A welding robot stands on a round riser bolted to a concrete floor. This part is the riser's upright wall. Heights are from the floor.

- Below: a flat steel floor ring, its top face at 25.4 mm.
- Above: a steel deck disc, Ø1,112.9 and 30 mm thick, which sits inside the wall with its top face at 280 mm. The wall ends level with it.
- Outside: anchor nuts on a Ø1,310 circle need room for a socket, so stay within Ø1,230.
- Load from the robot, in any direction round the circle: 25 kN m of tilting, 10.8 kN m of twist and 15 kN of weight.
- The finished riser is painted and stands among spatter and dripping water.
- 1,500 a year.

The load can come from any side, so the wall should be equally stiff all round. A drum does that with one seam, where a box of plates has four corners to weld.

It is a laser-cut strip of S235, rolled and welded at the seam. Along its middle the strip is π × 1,122.5 = 3,526 mm long. The bore follows the deck at 1,112.9 mm, and the height is 280 - 25.4 = 254.6 mm.

The wall is 9.53 mm, which makes the outside Ø1,132 and leaves the anchors free. Strength doesn't ask for that much: the section modulus is about π × 561² × 9.53 = 9.4 million mm³, so tilting gives under 3 MPa. The thickness leaves a good edge for the welds to the much heavier deck and floor ring. The drum has no holes, and weighs about 67 kg.

CAD program (OpenSCAD, mm):

```openscad
// Riser drum; z = 0 is its lower end, on the floor ring, 25.4 mm above the floor.

$fn = 360;
eps = 0.01;

RISER_H = 280;

FLOOR_FLANGE_T = 25.4;
DRUM_D = 1132;
DRUM_T = 9.53;
DECK_D = DRUM_D - 2 * DRUM_T;

module barrel(d, z0, z1, bore) {
    translate([0, 0, z0])
        difference() {
            cylinder(d = d, h = z1 - z0);
            translate([0, 0, -eps])
                cylinder(d = bore, h = z1 - z0 + 2 * eps);
        }
}

barrel(DRUM_D, 0, RISER_H - FLOOR_FLANGE_T, bore = DECK_D);
```
